This part closes the top of a tracked robot's hull, 750 × 420 mm outside, against rain, and carries the arm's supports. All leads leave through the rear wall.

From the hull's centre, x to the rear and y to the right, in mm:
- outer walls with a foam gasket; inner walls at y ±96 to ±100, which it rests on
- M5 into the walls' bars: x 0, ±160, ±255 at y ±201; x 0, ±160 at y ±105
- M5 through the cross rails: x ±351, y ±201
- M6 from below into the long rails: x ±180, ±290, y ±50
- two actuator feet, 32 wide, M6 at x −257 and −235, y ±90; each pushes 1,250 N forward and down, at 32° to 38°
- camera mast, four M5 on the axes of a 100 mm circle round (228, −135)
- lamp, M5 at x −320 and −300, y −139 and −177

100 a year.

One flat plate does it, 750 × 420 mm, flush with the walls. It has no opening for leads, so every hole is filled by a screw, which is set in sealant because rain would creep through the clearance.

The plate is only 3 mm thick because the actuators push close to the inner walls, not on the middle of its free span. Each actuator foot covers y 74 to 106 and so reaches over an inner wall, which takes most of the downward push of up to 760 N. The push comes down at y 90, 8 mm inside the wall's middle, and so bends the plate with up to 6.1 N m. Even if only 50 mm of the plate's length takes this, the stress is 81 MPa, a third of the 240 MPa at which 6061-T6 yields. The forward push of up to 1,060 N goes through two M6 screws, 530 N each on 6 × 3 mm, or 29 MPa. The rails stiffen the middle.

Laser cutting makes the outline and all 40 holes in one go: twelve of 6.6 mm for M6 and twenty-eight of 5.5 mm for M5. These clearances absorb the tolerances of the bars beneath and the rails on top. The material is 6061-T6, anodised black against the wet, with 2 mm corner radii. There are no bends, threads or countersinks, so it needs no second operation before finishing.

The model, in CadQuery:

```python
"""Deck."""

import math
import cadquery as cq

CLEAR = {3: 3.4, 4: 4.5, 5: 5.5, 6: 6.6, 8: 9}
HULL_LENGTH = 750
HULL_WIDTH = 420
PLATE_T = 3
WALL_T = 4
BAR = 10
SIDE_Y = HULL_WIDTH / 2 - WALL_T  # inside of a side wall
INNER_Y = 96  # inner bearing walls
BAR_Y = (INNER_Y + WALL_T + BAR / 2, SIDE_Y - BAR / 2)
CROSS_RAIL_X = 351
LONG_RAIL_Y = 50
LONG_BAR_PLATE_X = (-CROSS_RAIL_X, -255, -160, 0, 160, 255, CROSS_RAIL_X)
LONG_RAIL_BOLT_X = (-290, -180, 180, 290)  # from under the deck, beside the actuators' feet and the shoulder
LAMP_AT = (-310, -158, 414)
LAMP_WIDTH = 80
LAMP_FOOT_BOLTS = [(x, 21) for x in (-10, 10)]
FOOT_PIN = (-213, 330)
LIFT_Y = 90
FOOT_BOLT_X = (-44, -22)
MAST_AT = (228, -135)
FOOT_BOLT_R = 50
SIDES = (-1, 1)


def polar(r, angle, centre=(0, 0)):
    return centre[0] + r * math.cos(math.radians(angle)), centre[1] + r * math.sin(math.radians(angle))


EDGE_SCREWS = [(x, s * BAR_Y[1]) for x in LONG_BAR_PLATE_X[1:-1] for s in SIDES]
DECK_SCREWS = EDGE_SCREWS + [(x, s * BAR_Y[0]) for x in LONG_BAR_PLATE_X[2:-2] for s in SIDES]
LONG_RAIL_BOLTS = [(x, s * LONG_RAIL_Y) for x in LONG_RAIL_BOLT_X for s in SIDES]
RAIL_SCREWS = [(x * CROSS_RAIL_X, y * BAR_Y[1]) for x in SIDES for y in SIDES]
FOOT_BOLTS = [(FOOT_PIN[0] + x, s * LIFT_Y) for x in FOOT_BOLT_X for s in SIDES]
MAST_BOLTS = [polar(FOOT_BOLT_R, 90 * k, MAST_AT) for k in range(4)]
LAMP_BOLTS = [(LAMP_AT[0] + x, LAMP_AT[1] + s * (LAMP_WIDTH / 2 - y)) for x, y in LAMP_FOOT_BOLTS for s in SIDES]


def make_deck():
    return (
        cq.Workplane("XY")
        .rect(HULL_LENGTH, HULL_WIDTH)
        .extrude(PLATE_T)
        .edges("|Z")
        .fillet(2)
        .faces(">Z")
        .workplane(origin=(0, 0, 0))
        .pushPoints(FOOT_BOLTS + LONG_RAIL_BOLTS)
        .hole(CLEAR[6])
        .faces(">Z")
        .workplane(origin=(0, 0, 0))
        .pushPoints(DECK_SCREWS + RAIL_SCREWS + MAST_BOLTS + LAMP_BOLTS)
        .hole(CLEAR[5])
    )


result = make_deck()
```
